Design the panel that closes the top and back of a robot's cab. Datum: middle plane, the shoulder plate it stands on, and the outer face of the back. The top's outer face is 315 mm up and meets the front panel 450 mm ahead. Side walls, 1.5 mm thick with outer faces 195 mm from the middle, cover its edges.

A removable cover, 350 x 206 mm, goes on the back, centred 198 mm up. It has twelve M4 screws: five each at 91 mm above and below centre, 81.5 mm apart, and one at each end midway. Two 80 mm fans on it reach inside, side by side over 270 mm.

A camera stands on four M6 pillars, 140 mm square, centred 358 mm ahead; a plate under the roof carries it and has a 100 mm cable hole. A sheet-metal box with a sealed lid, 166 mm square, is welded to the roof round the pillars and keeps rain off the holes there. Two plastic hoods sit 164 mm out and 60 mm ahead, each with M4 screws 38 mm fore and aft and two 3 mm cables. Outdoors, 40 a year.

I bend back and top from one sheet, so there is no seam along the upper rear edge, where rain runs over. The sheet is 1.5 mm DC01, 387 mm wide to fit between the side walls, with an inside radius of 2 mm. It is cut by laser and bent once, then welded to its neighbours. The laser leaves edges that would cut a hand reaching in through the back, or chafe the camera's cables. So the edges of the back's opening and of the 100 mm cable hole are broken by hand, by 0.3 mm on both faces, before the cab is painted. The program carries this as a note and doesn't draw it. The holes for clinch nuts are left sharp, since a chamfer there would weaken the nuts' grip.

The opening in the back is 300 x 156 mm with 12 mm corners. That passes the fans with 15 mm to spare at each end and leaves room for a hand, while the cover still laps it by 25 mm all round. A 1.5 mm sheet holds only two turns of an M4 thread, so the twelve holes are 5.4 mm for clinch nuts.

The camera's weight goes to the plate below, so the top only needs 6.6 mm holes for the pillars and a 100 mm hole to match the plate's. The hoods get 4.5 mm screw holes and a 12 mm hole each for a grommet.

CAD program (CadQuery, mm):

```python
"""Cab roof, drawn in its place on the robot: x = 0 is the middle plane, the shoulder plate's top is at z = 815, the back's outer face is at y = 210, and ahead is -y."""

import cadquery as cq

SKIN, SKIN_R = 1.5, 2
SKIRT_TOP = (195, 530)
SHOULDER_Z = 815
CAB_X = SKIRT_TOP[0]
CAB_SEAM = -240
CAB_REAR = 210
ROOF_Z = 1130
POD_AT = (164, 150)
POD_SCREW_Y = (-38, 38)
HATCH_Z = 1013
HATCH_OPENING = (300, 156)
HATCH_SCREWS = (326, 182)
PAN_Y = -148
PILLAR_XY = 70
CLEAR = {3: 3.4, 4: 4.5, 5: 5.5, 6: 6.6, 8: 9, 10: 11}
CLINCH = {4: (5.4, 7.9, 2), 5: (6.4, 8.7, 2), 6: (8.7, 11, 4)}  # hole, body, height
SIDES = (1, -1)


def grid(w, h, at=(0, 0)):
    return [(at[0] + i * w / 2, at[1] + j * h / 2) for i in SIDES for j in SIDES]


HATCH_BOLTS = [(x * HATCH_SCREWS[0] / 2, y * HATCH_SCREWS[1] / 2) for x in (-1, -0.5, 0, 0.5, 1) for y in (-1, 0, 1) if y or abs(x) == 1]
PILLARS = grid(2 * PILLAR_XY, 2 * PILLAR_XY, (0, PAN_Y))
POD_SCREWS = [(s * POD_AT[0], POD_AT[1] + y) for s in SIDES for y in POD_SCREW_Y]

# Before painting, the edges of the back's opening and of the cable hole are broken by hand, by 0.3 on both faces; it isn't drawn
outer_r = SKIN_R + SKIN
panel = (
    cq.Workplane("YZ")
    .moveTo(CAB_REAR, SHOULDER_Z)
    .lineTo(CAB_REAR, ROOF_Z - outer_r)
    .tangentArcPoint((-outer_r, outer_r), relative=True)
    .lineTo(CAB_SEAM, ROOF_Z)
    .lineTo(CAB_SEAM, ROOF_Z - SKIN)
    .lineTo(CAB_REAR - outer_r, ROOF_Z - SKIN)
    .tangentArcPoint((SKIN_R, -SKIN_R), relative=True)
    .lineTo(CAB_REAR - SKIN, SHOULDER_Z)
    .close()
    .extrude(CAB_X - SKIN, both=True)
)

# The back's opening and its clinch nut holes
back = cq.Workplane("XZ", origin=(0, CAB_REAR, HATCH_Z))
opening = back.rect(*HATCH_OPENING).extrude(SKIN).edges("|Y").fillet(12)
panel = (
    panel.cut(opening)
    .copyWorkplane(back)
    .pushPoints(HATCH_BOLTS)
    .circle(CLINCH[4][0] / 2)
    .cutBlind(SKIN)
)

# The roof's holes
panel = (
    panel.copyWorkplane(cq.Workplane("XY", origin=(0, 0, ROOF_Z)))
    .pushPoints(PILLARS)
    .hole(CLEAR[6])
    .pushPoints([(0, PAN_Y)])
    .hole(100)
    .pushPoints(POD_SCREWS)
    .hole(CLEAR[4])
    .pushPoints([(s * POD_AT[0], POD_AT[1]) for s in SIDES])
    .hole(12)
)

result = panel
```
